This piece covers the four knuckle drives of a prosthetic hand, in front of its back cover. From the wrist face's centre (x to the fingers, y to the thumb, z out of the back) the knuckles lie at (98, 31.5, 4.3), (100, 11, 8.5), (96, -10.5, 5) and (91.5, -31.5, -0.5), fanned by 5.5, 2, -3 and -4° and rolled by -3, -1, 0 and 2°. Each drive's housing is 16 mm wide with 5 mm chamfers on top. It rises 16.4 mm above its knuckle and reaches 12.2 mm in front. In its open front slot an 11.6 mm wide finger swings down by 90°. The finger's skin, 17.6 mm wide, starts 13.2 mm in front of the knuckle. The back cover ends on a curve through (92.5, -36), (99.5, -4) and (100, 28). Palm and cover meet at two 5.4 mm posts, at (70, -20.4) and (77.5, 0.4), with a gap from z = 2 to 4 and an M2 screw through each. The piece goes on after the drives and fingers and before the cover, in one straight move from the back, along a line that leans 4° toward the little finger. It takes knocks; 50 a year.

At 50 a year a mould for four hoods at four heights and angles doesn't pay, so the band is printed in PA12. One piece for all four needs only two fixings and keeps the hoods in line.

Each hood follows its housing with 0.2 mm of room and bulges in front, where it ends in a rolled cuff. The housings lean 2 to 7° from the way the band goes on, so each hood's flank toward the thumb opens downward, to about 2 mm of room at the index finger. An apron, 1 mm thick and as wide as the finger, hangs in the mouth of the housing's slot and shuts its upper part. Below it the finger swings free.

A strip joins the hoods and stops 0.2 mm short of the back cover's edge. There is no place for screws at the knuckles themselves. So two tongues, 2.4 mm thick, reach back under the cover to the posts. Each ends in a 2 mm thick washer that fills the gap, and the cover's own screws clamp it.

CAD program (FreeCAD, mm):

```python
"""Knuckle band. Four hoods over the knuckle drives; two tongues reach back to the cover's posts, which clamp them."""

import math
import FreeCAD as App
import Part
from FreeCAD import Vector

GAP = 0.2  # room beside a printed face
LUG_W = 11.6
HOUSING_W = 16
HOUSING_CHAMFER = 5
HOUSING_REAR = -14.5
HOUSING_FRONT = 9.5
HOUSING_BOTTOM, HOUSING_CEILING, HOUSING_TOP = -4, 5.5, 16.4
HOUSING_BROW_X, HOUSING_BROW, NOSE_R = -4, 15, 2.7
GROUND_LINK = 9.5
FINGERS = {"index": (98, 31.5, 4.3, 5.5, -3, 10), "middle": (100, 11, 8.5, 2, -1, 17), "ring": (96, -10.5, 5, -3, 0, 11), "little": (91.5, -31.5, -0.5, -4, 2, 10)}
PALM_ROWS = [(14, 21.5, -21.5, 21.5, (2, 2)), (22, 24, -21.5, 22.2, (2.1, 2.1)), (35, 32, -18.5, 25.6, (2.3, 2.6)), (45, 38.2, -14, 27.2, (2.7, 3.2)),
             (64, 40.6, -9.4, 28.6, (3.2, 4)), (82, 43.2, -9.2, 28.2, (3.6, 4.5)), (92, 43.6, -9, 27.2, (3.7, 4.5)), (106, 43.2, -8.6, 24.6, (3.5, 4.5))]
PALM_ROLL = 4
PALM_WALL = 1.3
COVER_EDGE = [(89, -50), (92.5, -36), (96, -22), (99.5, -4), (101, 13), (100, 28), (96, 50)]
HOOD_ROWS = [(-7, 11.3, -5, 17.4, 3.1), (4.6, 11.1, -5, 16.8, 3), (6.4, 11.5, -5, 17.1, 2.9), (8.5, 12.4, -5, 17.9, 2.9), (10.8, 12, -4.8, 17.3, 2.8), (12.4, 10.4, -3.5, 15, 2.6)]  # each ends in a rolled cuff
COVER_POSTS = [(27, 21.6), (70, -20.4), (77.5, 0.4)]
POST_D = 5.4
POST_TOP = 2

X_AXIS, Z_AXIS = Vector(1, 0, 0), Vector(0, 0, 1)


def polar(r, angle):
    return r * math.cos(math.radians(angle)), r * math.sin(math.radians(angle))


def block(x0, x1, y0, y1, z0, z1, place=App.Placement()):
    return Part.makeBox(x1 - x0, y1 - y0, z1 - z0, Vector(x0, y0, z0)).transformed(place.toMatrix())


def slab(points, width):
    """A side outline (x, z), drawn out evenly to both sides."""
    corners = [Vector(x, -width / 2, z) for x, z in points]
    return Part.Face(Part.makePolygon(corners + corners[:1])).extrude(Vector(0, width, 0))


def oval(x, half, bottom, top, above, below, mid):
    """A section across X; a fullness of 2 is an ellipse, one of 4 nearly square."""
    points = []
    for k in range(24):
        c, s = polar(1, 15 * k - 82.5)
        n = above if s > 0 else below
        r = (abs(c) ** n + abs(s) ** n) ** (-1 / n)
        points.append(Vector(x, half * r * c, mid + (top - mid if s > 0 else mid - bottom) * r * s))
    curve = Part.BSplineCurve()
    curve.interpolate(Points=points, PeriodicFlag=True, Parameters=[float(k) for k in range(25)])
    return Part.Wire([curve.toShape()])


def even(rows, count):
    """Rows at even steps, on curves that pass through the given ones and never overshoot them."""
    steps = [math.hypot(b[0] - a[0], max(abs(v - u) for u, v in zip(a[1:4], b[1:4]))) for a, b in zip(rows, rows[1:])]
    rates = [[(v - u) / h for u, v in zip(a, b)] for a, b, h in zip(rows, rows[1:], steps)]
    slopes = [rates[0], *([2 * p * q / (p + q) if p * q > 0 else 0 for p, q in zip(a, b)] for a, b in zip(rates, rates[1:])), rates[-1]]
    out = []
    for i in range(count):
        s, k = i * sum(steps) / (count - 1), 0
        while k < len(steps) - 1 and s > steps[k]:
            s, k = s - steps[k], k + 1
        t, h = s / steps[k], steps[k]
        out.append([(1 + 2 * t) * (1 - t) ** 2 * a + t * (1 - t) ** 2 * h * p + t * t * (3 - 2 * t) * b + t * t * (t - 1) * h * q
                    for a, b, p, q in zip(rows[k], rows[k + 1], slopes[k], slopes[k + 1])])
    return out


def body(rows, mid, wall=0, count=16):
    """A smooth solid along X through rows; with wall, the room inside it."""
    rows = [(*r[:4], *(r[4] if isinstance(r[4], tuple) else (r[4], r[4])), mid) for r in rows]
    rows = [(x, half - wall, bottom + wall, top - wall, *rest) for x, half, bottom, top, *rest in rows]
    return Part.makeLoft([oval(*r) for r in even(rows, count)], True, False, False, 8)


def knuckle(finger):
    x, y, z, fan, roll, _ = FINGERS[finger]
    return App.Placement(Vector(x, y, z), App.Rotation(Z_AXIS, fan) * App.Rotation(X_AXIS, roll))


def housing_side():
    """The side outline of a drive housing, from its rear foot round the nose."""
    return [(HOUSING_REAR, HOUSING_BOTTOM), (5, HOUSING_BOTTOM), (GROUND_LINK + 1, -NOSE_R), (GROUND_LINK + NOSE_R, -1), (GROUND_LINK + NOSE_R, 1.5),
            (HOUSING_FRONT + 1.5, HOUSING_CEILING), (HOUSING_FRONT, HOUSING_BROW - 1), (HOUSING_FRONT - 1, HOUSING_BROW), (HOUSING_BROW_X, HOUSING_TOP), (HOUSING_REAR, HOUSING_TOP)]


def housing_room(place, below=0, front=GROUND_LINK + NOSE_R + GAP):
    """The room that a drive housing takes in a printed piece."""
    x = HOUSING_REAR - GAP
    half = HOUSING_W / 2 + GAP
    bottom, top = HOUSING_BOTTOM - below, HOUSING_TOP + GAP
    section = [(-half, bottom), (half, bottom), (half, top - HOUSING_CHAMFER), (half - HOUSING_CHAMFER, top),
               (-half + HOUSING_CHAMFER, top), (-half, top - HOUSING_CHAMFER), (-half, bottom)]
    room = Part.Face(Part.makePolygon([Vector(x, y, z) for y, z in section])).extrude(Vector(front - x, 0, 0))
    return room.transformed(place.toMatrix())


def palm_form(wall=0):
    roll = App.Placement(Vector(0, 0, 0), App.Rotation(X_AXIS, PALM_ROLL))
    return body(PALM_ROWS, 0, wall).transformed(roll.toMatrix())


def behind_edge(shift=0):
    """All that lies on the wrist's side of the cover's front edge."""
    points = [Vector(x + shift, y, -50) for x, y in COVER_EDGE]
    edge = Part.BSplineCurve()
    edge.interpolate(points)
    back = Part.makePolygon([points[-1], Vector(0, 50, -50), Vector(0, -50, -50), points[0]])
    return Part.Face(Part.Wire([edge.toShape(), *back.Edges])).extrude(Vector(0, 0, 100))


hoods = [body(HOOD_ROWS, 3, count=20).transformed(knuckle(f).toMatrix()) for f in FINGERS]
band = hoods[0].multiFuse(hoods[1:])
band = band.fuse(palm_form(PALM_WALL - 0.3).common(behind_edge(2.6)).common(block(80, 120, -44, 44, 4, 40)))
band = band.cut(behind_edge(GAP))

for (x, y), end in zip(COVER_POSTS[1:], ((97.5, -22.6), (101, 0.3))):
    base = Vector(x, y, POST_TOP)
    ring = Part.makeCylinder(POST_D / 2, 2, base).cut(Part.makeCylinder(1.15, 2, base))
    heading = App.Placement(Vector(x, y, 0), App.Rotation(Z_AXIS, math.degrees(math.atan2(end[1] - y, end[0] - x)))).toMatrix()
    tongue = slab([(2.9, 9), (end[0] - x - 9, 8), (end[0] - x - 4, 5), (end[0] - x, 5), (end[0] - x, 13), (end[0] - x - 6, 15.5), (2.9, 15.5)], 2.4).transformed(heading)
    foot = slab([(2, POST_TOP), (6.6, POST_TOP), (6.6, 10), (2.9, 10), (2.9, POST_TOP + 2), (2, POST_TOP + 2)], 2.4).transformed(heading)
    band = band.fuse(ring).fuse(tongue).fuse(foot)

for f in FINGERS:
    place = knuckle(f)
    nose = slab([(-20, -20), (13, -20), *[(x + GAP, z + GAP) for x, z in housing_side()[4:]], (-20, 10)], 20)
    band = band.cut(housing_room(place, 10).common(nose.transformed(place.toMatrix())))
    level = place * App.Placement(Vector(0, 0, 11), App.Rotation(X_AXIS, PALM_ROLL - FINGERS[f][4]))
    band = band.cut(block(-10, GROUND_LINK + NOSE_R + GAP, -8.3, 8.3, -22, -8, level))
    band = band.cut(block(-10, HOUSING_FRONT + 1.6, -8.3, 8.3, -9, -0.6, level))
    band = band.fuse(block(HOUSING_FRONT + 1.8, HOOD_ROWS[-1][0] - 0.1, -LUG_W / 2, LUG_W / 2, NOSE_R, HOUSING_CEILING + 1, place))  # an apron shuts the upper part of the housing's slot

result = band.removeSplitter()
Part.show(result)
```
